One small spacer is to serve two places in a waterproof drone, four in each.

On the hull's roof it carries the rotor frame. An M3 stud comes up through the roof and enters its foot by 5.25 mm; an M3 screw enters its top by 5.5 mm. Seat to seat is 20 mm. Water must not find a way down through it to the stud.

Between the frame's two plates, also 20 mm apart, it is the upright pin on which an arm folds by hand. The arm's ears are reamed to 5.1 mm, and an M3 screw enters each end by 5.5 mm.

The worst pull is 170 N, on the roof, when three neighbouring rotors run at full thrust and the others stand still. Salt spray. We need 800 a year.

Both places want the same 20 mm between faces, so one turned piece serves them. A diameter of 5 mm runs in the 5.1 mm ears with 0.1 mm of play.

I turn it from 6061-T6 bar, which is light and takes anodising against salt. Length matters most, because these posts set the gap between the plates; both ends are faced, with 0.3 mm chamfers.

A through hole would be simpler to tap, but it would lead rain down to the stud in the roof. So each end is drilled 8.5 mm deep and threaded for 7 mm. That leaves 3 mm between the holes as drawn, with flat bottoms. The points of a common 118° drill take 0.75 mm more from each side, so 1.5 mm of solid metal is left on the axis, which still shuts the water out. There is more thread than the longest screw uses.

The wall round the thread is 1 mm. Its section is 12.6 mm², so 170 N gives under 14 MPa.

CAD program (build123d, mm):

```python
"""Post. Tapped M3 from both ends: four carry the hub, four are the arms' pivots."""

from build123d import *

POST_D = 5
POST_H = 20
POST_THREAD, POST_DRILLED = 7, 8.5  # blind from both ends, so that no water runs down a post
UP = (Align.CENTER, Align.CENTER, Align.MIN)
FLIP = Rot(180, 0, 0)

with BuildPart() as post:
    Cylinder(POST_D / 2, POST_H, align=UP)
    chamfer(post.edges().filter_by(GeomType.CIRCLE), 0.3)
    with Locations(Pos(), Pos(0, 0, POST_H) * FLIP):
        Cylinder(2.5 / 2, POST_DRILLED, align=UP, mode=Mode.SUBTRACT)
        Cylinder(3 / 2, POST_THREAD, align=UP, mode=Mode.SUBTRACT)

result = post.part
```
